The lid of a small switch box on a warm vacuum pump needs a seal against dust and splashes. Lid and box are both 60 × 96 mm. Along the two long sides the lid faces only the bare edges of 2 mm sheet walls; along the top and bottom it faces lips 18 mm wide. Two M4 screws, 37 mm above and below the centre, pull the lid down until 2 mm is left under it. The lid comes off whenever the switch inside is reset, and the seal must not fall out. We fit one to each of 60 pumps a year.

Two screws can't press a hard gasket evenly, so the seal is soft: self-adhesive silicone foam, which also stands the warmth. It stays stuck to the lid when that comes off.

The sheet is 3 mm thick and is squeezed to 2 mm, a third of its thickness. That takes up small errors in the folded box without bending the lid.

The frame follows the lid's outline. Its sides are 8 mm wide, though the wall's edge bears on only 2 mm of them; the extra width gives the adhesive its hold. Top and bottom are 18 mm wide, to match the lips, which leaves a 44 × 60 mm opening over the switch.

Two 5 mm holes pass the M4 screws, with foam all round them. Laser cutting from sheet needs no die at this volume.

The part in FreeCAD (millimetres):

```python
"""Interlock gasket."""

import FreeCAD as App
import Part
from FreeCAD import Vector

RETURN_W = 18
FOAM_T = 3
FOAM_W = 8
SWITCH_BOX = (60, 96, 46)


def lid_screws(size):
    width, height, _ = size
    x = (width - 30) / 2
    y = (height - 2 * RETURN_W + 14) / 2
    columns = (-x, x) if width > 100 else (0,)
    return [Vector(cx, cy, 0) for cx in columns for cy in (-y, y)]


def rounded_plate(width, height, radius):
    plate = Part.makeBox(width, height, FOAM_T, Vector(-width / 2, -height / 2, 0))
    corners = [e for e in plate.Edges if e.BoundBox.ZLength > FOAM_T / 2]
    return plate.makeFillet(radius, corners)


size = SWITCH_BOX

width, height, _ = size
frame = rounded_plate(width, height, 2)
frame = frame.cut(rounded_plate(width - 2 * FOAM_W, height - 2 * RETURN_W, 2))
for point in lid_screws(size):
    frame = frame.cut(Part.makeCylinder(5 / 2, FOAM_T, point))

result = frame
Part.show(result)
```
